Background: an equipment housing hangs ahead of a rover's front frame. Two screws hold it near its top; this part carries it at the bottom. One a year.

Datum: the deck's top face at its front edge, on the centre line; x forward, z up.
- Deck: M4 threads under it at x = −12.7, y = ±45 and ±235.
- Housing: its back wall lies on x = 0 and starts at z = 35.6. Holes for M4 at y = ±130 and ±235, z = 59.6.
- Cable grommets, 28 mm across, stand out of the back wall at z = 89.6, y = 0 and ±32. Stay clear of them.
- The deck ends at y = ±266.5.
- Load with rocks aboard, on bumps: 265 N down and 100 N backward at the housing's screws.

Two faces at a right angle, each with four screws, make this a folded angle. I cut it from 2 mm 5052-H32 sheet, which bends without cracking at an inside radius of 2 mm.

The foot is 24 mm deep and lies on the deck. The wall rises to 71.6 mm, so it laps the housing by 36 mm and still ends 4 mm under the grommets. A length of 500 mm takes the outer screws at ±235 mm with 15 mm to spare, and stays on the deck.

The backward push bends the wall most: 100 N about 58 mm above the foot gives 5.8 N·m, or 17 MPa over a section of 500 × 2 mm. The weight hangs ahead of the foot's screws and bends the foot the other way, by about 10 MPa, so it relieves the sheet there. Thicker sheet would only add mass. All eight holes are 4.5 mm, which leaves some play to line up the housing.

The part in CadQuery (millimetres):

```python
"""Housing rail."""

import cadquery as cq

FRAME_W = 305
TUBE_H = 50.8
TUBE_W = 25.4
FRAME_Z, DECK_T = 260, 1.6
DECK_Z = FRAME_Z + TUBE_H + DECK_T
FRONT_X = 437.5
DECK_SCREWS = (-235, -45, 45, 235)
DECK_SCREW_Y = (FRAME_W - TUBE_W) / 2
HOUSING_BACK = FRONT_X + FRAME_W / 2
RAIL_T, RAIL_TOP, RAIL_SCREWS = 2, 384, [(y, 372) for y in (-235, -130, 130, 235)]  # y, z
CLEAR = {2: 2.4, 3: 3.4, 4: 4.5, 5: 5.5, 6: 6.6}

RAIL_FEET = [(FRONT_X + DECK_SCREW_Y, y) for y in DECK_SCREWS]
BEND = 2  # inside radius

rail = (
    cq.Workplane("XZ")
    .moveTo(-24, 0)
    .lineTo(-RAIL_T - BEND, 0)
    .tangentArcPoint((0, RAIL_T + BEND), relative=False)
    .lineTo(0, RAIL_TOP - DECK_Z)
    .lineTo(-RAIL_T, RAIL_TOP - DECK_Z)
    .lineTo(-RAIL_T, RAIL_T + BEND)
    .tangentArcPoint((-RAIL_T - BEND, RAIL_T), relative=False)
    .lineTo(-24, RAIL_T)
    .close()
    .extrude(250, both=True)
)

foot_holes = (
    cq.Workplane("XY")
    .pushPoints([(x - HOUSING_BACK, y) for x, y in RAIL_FEET])
    .circle(CLEAR[4] / 2)
    .extrude(RAIL_T)
)
wall_holes = (
    cq.Workplane("YZ")
    .pushPoints([(y, z - DECK_Z) for y, z in RAIL_SCREWS])
    .circle(CLEAR[4] / 2)
    .extrude(-RAIL_T)
)

result = rail.cut(foot_holes).cut(wall_holes)
```
